This cover closes the gear room of a small servo, carries the upper ends of its shafts and fixes the servo to a plate. 100,000 a year, used in the dry.

Datum: the seam with the case below (29 x 13 mm outside) and the output axis, 7.8 mm from the case's middle. Minus x points away from the lead.
- Ball bearing, 10 mm outside, 2.5 wide, lower face 8.0 mm up. It carries up to 150 N sideways and an upward pull. A 6 mm shaft passes through.
- Two 1 mm gear pins at (-16.70, 0) and (-11.92, 1.28), tips 9.2 and 9.25 mm up. Their gears end 5.55 and 5.4 mm up.
- A bush for a third 1 mm gear pin (tip 9.45 mm up), 2 mm outside and 1.5 long, at (-6.42, -0.58), lower face 8.1 mm up.
- Largest gear: 11 mm across, on the output axis.
- Two lips along the case's long sides, 0.8 mm high, 23.04 mm long and 11.34 mm over their outsides, centred on the case. They enter the cover and locate it.
- Four 1.4 mm screws from below, 25.9 x 9.9 mm apart, reaching 4.8 mm up.
- Mounting face 1.2 mm up; two 4.3 mm holes with 2.7 mm side openings, 35.5 mm apart.
- A 7.5 x 9.5 mm label on top.
- Pin holes can be placed only within a 0.1 mm zone.

One moulding can combine the tabs, the gear room and every upper shaft seat. The seats share one core, which fixes their places to each other. Glass-filled nylon suits the loads: 150 N on the bearing seat is about 7 MPa. Walls are 0.8 mm with 1° of draft, and the mould parts under the tabs.

The bearing presses into a 9.97 mm bore. A shoulder above it touches only the outer ring and takes the upward pull.

Three close pin holes would not always meet their pins with a 0.1 mm zone. The two bare pins therefore get 1.08 mm holes with 0.3 mm lead-ins, and only the bush has a tight seat, at 1.98 mm. The play takes up 0.04 mm; with the holes in cover and case each 0.05 mm off in opposite directions, the lead-in has to lean the pin by the other 0.06 mm. Bosses carry the pins down from the roof, with ribs tying them together.

The screws form their own thread in 1.15 mm holes. The 1.8 mm tabs have gussets at their roots, and the label lies in a 0.3 mm recess.

CAD program (FreeCAD, mm):

```python
"""Top cover. Gear cover with the mounting tabs, the bearing seat and the seats that hold the upper ends of the gear pins.
The origin is in the middle of the case, 18 mm below the seam; the output axis is at x = 7.8."""

import FreeCAD as App
import Part
from FreeCAD import Vector
from math import acos, atan2, cos, degrees, dist, radians, sin, sqrt, tan

SIDES = (1, -1)
UP = Vector(0, 0, 1)
case_l, case_w, case_r = 29, 13, 1.3
high_seam = 18
wall, case_draft, cover_draft = 0.8, 0.55, 1
seam_break, edge_r, inside_r = 0.1, 0.25, 0.3
screw_x, screw_y = 12.95, 4.95
screw_hole_d = 1.6
screw_pilot_d = 1.15
cover_boss_r = 1.4
ring_tight = 0.03
lead_in, entry = 0.1, 0.3  # chamfers: where the wall is thin, and where a part must find its way
ledge_z, roof_z, roof_t = 26.2, 28.1, 0.9
step_x, step_r, bump_x, bump_r = -10.15, 0.5, -8.9, 3.4
frame_x0, frame_x1, frame_w, frame_z, frame_bump_r = -9.4, 0.3, 11.5, 28.7, 2.8
label_x = -4.5
label_l = 7.5
label_w = 9.5
label_recess = 0.3
label_gap = 0.1
ring_d, ring_z, crown_d, crown_z, shaft_hole_d = 12.1, 29.0, 9.8, 29.7, 6.5
tab_span, tab_w, tab_z, tab_t, tab_r = 40, 11.3, 19.2, 1.8, 1.2
tab_holes, tab_hole_d, tab_slot_w, tab_edge_r = 35.5, 4.3, 2.7, 0.15
gusset_w, gusset_h, gusset_top_x, gusset_foot_x, gusset_edge_r, gusset_nose_r = 1.0, 1.1, 16.2, 17.2, 0.3, 0.8
wheel_od = {1: 9.24, 2: 8.11, 3: 9.58, 4: 10.96}
centres = {1: 5.5, 2: 4.95, 3: 5.8, 4: 6.45}
output_x, zigzag = 7.8, 15  # pin 1 stands under the half-round boss, pin 2 so many degrees off the centre line
pin_d, long_pin_l, short_pin_l = 1, 10, 8
pin_l, pin_z = {1: long_pin_l, 2: short_pin_l, 3: long_pin_l}, {1: 17.2, 2: 19.25, 3: 17.45}
pin_seat_play = 0.08
pin_end_play = 0.15
pin_boss_r = 1.35
pin_bush_d = 2
pin_bush_l = 1.5
pin_bush_tight = 0.02
end_play = 0.1
tip_room = 0.15
gear_room = 0.2
wheel_z = {1: 18.05, 2: 22.2, 3: 20.45, 4: 22.2}
pinion_z, pinion_l = {1: wheel_z[1], 2: wheel_z[3], 3: wheel_z[3]}, {1: 5.5, 2: 2.95, 3: 5.55}
bearing_od = 10
bearing_w = 2.5
bearing_z = 26
bearing_split_d = 8
corners = [(sx * screw_x, sy * screw_y) for sx in SIDES for sy in SIDES]
slope = tan(radians(cover_draft))
step_lean = (roof_z - tab_z) * slope


def edges_at(shape, z):
    """The level edges at height z."""
    return [e for e in shape.Edges if e.BoundBox.ZMin > z - 0.01 and e.BoundBox.ZMax < z + 0.01]


def polar(r, angle, about=(0, 0)):
    return about[0] + r * cos(radians(angle)), about[1] + r * sin(radians(angle))


def heading(start, end):
    return degrees(atan2(end[1] - start[1], end[0] - start[0]))


def meeting(start, start_r, end, end_r):
    """The point at those distances from start and end, on the right of the way between them."""
    span = dist(start, end)
    return polar(start_r, heading(start, end) - degrees(acos((start_r ** 2 + span ** 2 - end_r ** 2) / (2 * start_r * span))), start)


axes = {1: (bump_x, 0), 4: (output_x, 0)}
axes[2] = polar(centres[2], zigzag, axes[1])
axes[3] = meeting(axes[2], centres[3], axes[4], centres[4])


def rounded(points, radii):
    """A closed wire round the points, with a radius for each corner (0 leaves it sharp)."""
    count = len(points)
    bends = []
    for i, (point, r) in enumerate(zip(points, radii)):
        back = (points[i - 1] - point).normalize()
        ahead = (points[(i + 1) % count] - point).normalize()
        inward = (back + ahead).normalize()
        half = back.getAngle(ahead) / 2
        bends.append((point + back * (r / tan(half)), point + inward * (r / sin(half) - r), point + ahead * (r / tan(half))))
    edges = []
    for i, bend in enumerate(bends):
        if radii[i] > 0:
            edges.append(Part.Arc(*bend).toShape())
        edges.append(Part.LineSegment(bend[2], bends[(i + 1) % count][0]).toShape())
    return Part.Wire(edges)


def rounded_rectangle(length, width, r, z, x=0.0):
    """A rounded rectangle at height z, centred on x."""
    points = [Vector(x + sx * length / 2, sy * width / 2, z) for sx, sy in ((1, 1), (-1, 1), (-1, -1), (1, -1))]
    return rounded(points, [r] * 4)


def rib(z0, z1, start, end, width=wall):
    """A straight band from one point to another, between two heights."""
    band = Part.makeBox(dist(start, end), width, z1 - z0, Vector(0, -width / 2, z0))
    band.rotate(Vector(0, 0, 0), UP, heading(start, end))
    band.translate(Vector(start[0], start[1], 0))
    return band


def case_plan(z, inset=0.0):
    """The case's outline at height z, drawn in by inset."""
    return rounded_rectangle(case_l - 2 * inset, case_w - 2 * inset, max(case_r - inset, 0.3), z)


def roof_plan(z, inset=0.0):
    """The roof's outline at height z, drawn in by inset."""
    x, y, r = step_x - step_lean + inset, case_w / 2 - inset, step_r - inset
    nip = r * (1 - sqrt(0.5))
    return Part.Wire([
        Part.LineSegment(Vector(output_x, y, z), Vector(x + r, y, z)).toShape(),
        Part.Arc(Vector(x + r, y, z), Vector(x + nip, y - nip, z), Vector(x, y - r, z)).toShape(),
        Part.LineSegment(Vector(x, y - r, z), Vector(x, r - y, z)).toShape(),
        Part.Arc(Vector(x, r - y, z), Vector(x + nip, nip - y, z), Vector(x + r, -y, z)).toShape(),
        Part.LineSegment(Vector(x + r, -y, z), Vector(output_x, -y, z)).toShape(),
        Part.Arc(Vector(output_x, -y, z), Vector(output_x + y, 0, z), Vector(output_x, y, z)).toShape(),
    ])


def room_plan(z, lean=0.0, boss_r=cover_boss_r):
    """The room inside the walls at height z, less the four screw bosses, drawn in by lean."""
    x0, y0 = screw_x - boss_r - lean, screw_y - boss_r - lean
    x1, y1 = case_l / 2 - wall - lean, case_w / 2 - wall - lean
    corner = [(x1, y0), (x0, y0), (x0, y1)]
    points = corner + [(-x, y) for x, y in reversed(corner)] + [(-x, -y) for x, y in corner] + [(x, -y) for x, y in reversed(corner)]
    return rounded([Vector(x, y, z) for x, y in points], [inside_r, boss_r + lean, inside_r] * 4)


def room(z0, z1, angle):
    """The core's shape for a room from its mouth at z0 to its rounded floor at z1, with that draft on its walls."""
    core = Part.makeLoft([room_plan(z0), room_plan(z1, abs(z1 - z0) * tan(radians(angle)))], True, True)
    return core.makeFillet(edge_r, edges_at(core, z1))


def mounting_tabs():
    """The two slotted tabs and their rounded gussets, as one bar through the cover."""
    tab_top = tab_z + tab_t
    gusset_root_x = gusset_foot_x + (gusset_foot_x - gusset_top_x) * tab_t / gusset_h
    tabs = Part.Face(rounded_rectangle(tab_span, tab_w, tab_r, tab_z)).extrude(UP * tab_t)
    hole = Part.makeCylinder(tab_hole_d / 2, tab_t, Vector(tab_holes / 2, 0, tab_z))
    slot = hole.fuse(Part.makeBox(tab_span - tab_holes, tab_slot_w, tab_t, Vector(tab_holes / 2, -tab_slot_w / 2, tab_z)))
    slot = slot.removeSplitter()
    tabs = tabs.cut(slot).cut(slot.rotated(Vector(0, 0, 0), UP, 180))
    tabs = tabs.makeFillet(tab_edge_r, edges_at(tabs, tab_top))

    flank = rounded([Vector(x, -tab_w / 2, z) for x, z in (
        (-gusset_root_x, tab_z), (gusset_root_x, tab_z), (gusset_top_x, tab_top + gusset_h), (-gusset_top_x, tab_top + gusset_h))],
        [0, 0, gusset_nose_r, gusset_nose_r])
    gusset = Part.Face(flank).extrude(Vector(0, gusset_w, 0))
    gusset = gusset.makeFillet(gusset_edge_r, [
        e for e in gusset.Edges if e.BoundBox.YLength < 0.01 and e.CenterOfMass.z > tab_z + gusset_edge_r])
    for y in (0, tab_w - gusset_w):
        tabs = tabs.fuse(gusset.translated(Vector(0, y, 0)))
    return tabs.removeSplitter()


attic_z, ceiling_z, wheel_room_r = ledge_z - roof_t - edge_r, roof_z - roof_t, wheel_od[4] / 2 + tip_room
boss_z = {k: pinion_z[k] + pinion_l[k] + end_play for k in pin_z}
attic_w = case_w - 2 * (wall + (attic_z - high_seam) * slope)

cover = Part.makeLoft([
    case_plan(high_seam, (tab_z - high_seam) * slope),
    case_plan(tab_z),
    case_plan(ledge_z, (ledge_z - tab_z) * slope)], True, True)
cover = cover.makeFillet(edge_r, edges_at(cover, ledge_z))

# The roof rises from the ledge: round about the output, square with a half-round boss at the far end.
cover = cover.fuse(Part.makeLoft([roof_plan(tab_z), roof_plan(roof_z, step_lean)], True, True)).removeSplitter()
cover = cover.fuse(Part.makeCylinder(bump_r, roof_z - ledge_z, Vector(bump_x, 0, ledge_z))).removeSplitter()
cover = cover.makeFillet(edge_r, edges_at(cover, roof_z))
cover = cover.makeChamfer(seam_break, edges_at(cover, high_seam))

# Stepped boss over the bearing
cover = cover.fuse(Part.makeCylinder(ring_d / 2, ring_z - roof_z, Vector(output_x, 0, roof_z)))
cover = cover.makeFillet(edge_r, edges_at(cover, ring_z))
cover = cover.fuse(Part.makeCylinder(crown_d / 2, crown_z - ring_z, Vector(output_x, 0, ring_z)))
cover = cover.makeFillet(seam_break, edges_at(cover, crown_z))

# Label frame, with the round boss that backs pin 1
frame = Part.Face(rounded_rectangle(frame_x1 - frame_x0, frame_w, edge_r, roof_z, (frame_x0 + frame_x1) / 2)).extrude(UP * (frame_z - roof_z))
frame = frame.fuse(Part.makeCylinder(frame_bump_r, frame_z - roof_z, Vector(bump_x, 0, roof_z))).removeSplitter()
frame = frame.makeFillet(seam_break, edges_at(frame, frame_z))
cover = cover.fuse(frame)
pocket_l, pocket_w = label_l + 2 * label_gap, label_w + 2 * label_gap
cover = cover.cut(Part.makeBox(pocket_l, pocket_w, label_recess, Vector(label_x - pocket_l / 2, -pocket_w / 2, frame_z - label_recess)))
cover = cover.fuse(mounting_tabs()).removeSplitter()

# Gear room
cover = cover.cut(room(high_seam, ledge_z - roof_t, cover_draft))
attic_l, attic_x, attic_lean = output_x - step_x - wall, (step_x + wall + output_x) / 2, (ceiling_z - attic_z) * slope
attic = Part.makeLoft([
    rounded_rectangle(attic_l, attic_w, inside_r, attic_z, attic_x),
    rounded_rectangle(attic_l - 2 * attic_lean, attic_w - 2 * attic_lean, inside_r - attic_lean, ceiling_z, attic_x)], True, True)
attic = attic.makeFillet(edge_r, edges_at(attic, ceiling_z))
cover = cover.cut(attic).removeSplitter()
cover = cover.cut(Part.makeCone(bump_r - wall, bump_r - wall - (roof_z - ledge_z) * slope, roof_z - ledge_z, Vector(bump_x, 0, ledge_z - roof_t)))
cover = cover.removeSplitter()

# Bosses of the bearing and the pins, tied by ribs
cover = cover.fuse(Part.makeCylinder(bearing_od / 2 + wall, ceiling_z - boss_z[3], Vector(output_x, 0, boss_z[3]))).removeSplitter()
wheel_room = Part.makeCone(wheel_room_r + (boss_z[3] - high_seam) * tan(radians(case_draft)), wheel_room_r, boss_z[3] - high_seam,
                           Vector(output_x, 0, high_seam))
wheel_room.rotate(Vector(output_x, 0, 0), UP, 180)  # its seam falls in the open room
cover = cover.cut(wheel_room).removeSplitter()
for k in (1, 3):
    cover = cover.fuse(rib(boss_z[k] + gear_room, ceiling_z, axes[2], axes[k])).removeSplitter()
for k, boss_r in ((1, pin_boss_r), (2, pin_boss_r), (3, pin_bush_d / 2 + wall)):
    boss = Part.makeCone(boss_r, boss_r + (ceiling_z - boss_z[k]) * slope, ceiling_z - boss_z[k], Vector(*axes[k], boss_z[k]))
    cover = cover.fuse(boss).removeSplitter()

# Press seat of the bearing, with a shoulder for the outer ring only
seat = Vector(output_x, 0, bearing_z)
cover = cover.cut(Part.makeCylinder((bearing_od - ring_tight) / 2, bearing_w, seat))
cover = cover.cut(Part.makeCone(bearing_od / 2 + entry, bearing_od / 2 - lead_in, entry + lead_in, seat))
cover = cover.cut(Part.makeCylinder(bearing_split_d / 2 + gear_room, bearing_w + gear_room, seat))
cover = cover.cut(Part.makeCylinder(shaft_hole_d / 2, crown_z - bearing_z, seat))

# Seats of pins 1 and 2, and of the bush for pin 3
for k in (1, 2):
    seat = Vector(*axes[k], boss_z[k])
    cover = cover.cut(Part.makeCylinder((pin_d + pin_seat_play) / 2, pin_z[k] + pin_l[k] + pin_end_play - boss_z[k], seat))
    cover = cover.cut(Part.makeCone(pin_d / 2 + entry, pin_d / 2, entry, seat))
cover = cover.cut(Part.makeCylinder((pin_bush_d - pin_bush_tight) / 2, pin_bush_l, Vector(*axes[3], boss_z[3])))

# Pilots for the case screws
for x, y in corners:
    cover = cover.cut(Part.makeCylinder(screw_pilot_d / 2, ledge_z - roof_t - high_seam, Vector(x, y, high_seam)))
    cover = cover.cut(Part.makeCone(screw_hole_d / 2, screw_pilot_d / 2 - lead_in, 3 * lead_in, Vector(x, y, high_seam)))

result = cover.removeSplitter()
Part.show(result)
```
